Job: the wheel of the third reduction in a four-stage servo gearbox. It takes 0.32 N m at stall, reversing, in grease.

Driver: a hardened 12-tooth pinion, module 0.3, 20 degrees, profile shift +0.4, on an axis 9.6 mm away. The ratio is 52 to 12.

Carrier: a pinion with a knurled 4.03 mm seat, which ends at a shoulder 2.2 mm above its foot. The wheel is pushed on from below.

Room, measured from the carrier's foot at its lowest position: a wheel beneath can rise to 0.05 mm, and the output gear passes overhead at 2.6 mm. The carrier itself can float up by 0.25 mm. The case walls are 16.8 mm apart at this height.

The maker can grind bores of 3 mm and over. Annual need is 20,000.

Here 0.32 N m on a 7.8 mm pitch radius gives 41 N on module 0.3 teeth, against a hardened pinion. A brass wheel would be cheaper but would wear first, so I use 16MnCr5, turned and hobbed from bar, then case hardened.

The 52 teeth have a shift of -0.4 to suit the pinion's +0.4 at 9.6 mm. This brings the outside to 15.96 mm, about 0.4 mm clear of each wall.

Thickness is a matter of the room. At 2.0 mm, against the shoulder, the wheel lies from 0.2 to 2.2 mm. When the carrier floats up by 0.25 mm, 0.15 mm still remains under the output gear. At its lowest, the same gap remains over the wheel beneath.

Hardening can distort the bore, which sets both the press and the running truth. It is therefore ground to 4.0 mm afterwards, for 0.03 mm of press. A 0.15 mm countersink on the upper face leads it onto the knurl.

The model, in CadQuery:

```python
"""Third wheel, its underside on z = 0, which is 0.2 mm above the carrier's foot."""

from math import acos, cos, degrees, pi, radians, sin, tan
import cadquery as cq

FINE = 0.3
PRESSURE_ANGLE = 20
SHIFT = 0.4
BACKLASH = 0.03
WHEEL_TEETH = 52
EDGE = 0.15
THIRD_WHEEL_T = 2
THIRD_WHEEL_BORE = 4


def polar(r, angle):
    return r * cos(radians(angle)), r * sin(radians(angle))


def tip_diameter(module, teeth, shift):
    return module * (teeth + 2 + 2 * shift)


def gear_outline(module, teeth, shift):
    """Involute spur teeth, the first on +X."""
    alpha = radians(PRESSURE_ANGLE)
    pitch, tip = module * teeth / 2, tip_diameter(module, teeth, shift) / 2
    base, root = pitch * cos(alpha), tip - 2.25 * module
    start = max(base, root)
    thickness = module * (pi / 2 + 2 * shift * tan(alpha)) - BACKLASH

    def half(r):
        roll = acos(min(base / r, 1))
        return degrees(thickness / (2 * pitch) + tan(alpha) - alpha - tan(roll) + roll)

    step = 360 / teeth
    middle = (start + tip) / 2
    outline = cq.Workplane("XY").moveTo(*polar(root, -half(root)))
    for k in range(teeth):
        a = k * step
        if root < start:
            outline = outline.lineTo(*polar(start, a - half(start)))
        outline = (
            outline
            .threePointArc(polar(middle, a - half(middle)), polar(tip, a - half(tip)))
            .threePointArc(polar(tip, a), polar(tip, a + half(tip)))
            .threePointArc(polar(middle, a + half(middle)), polar(start, a + half(start)))
        )
        if root < start:
            outline = outline.lineTo(*polar(root, a + half(root)))
        outline = outline.threePointArc(
            polar(root, a + step / 2), polar(root, a + step - half(root))
        )
    return outline.close()


module = FINE
teeth = WHEEL_TEETH
shift = -SHIFT
width = THIRD_WHEEL_T
bore = THIRD_WHEEL_BORE

result = (
    gear_outline(module, teeth, shift)
    .extrude(width)
    .faces(">Z")
    .workplane(origin=(0, 0, width))
    .cskHole(bore, bore + 2 * EDGE, 90)
)
```
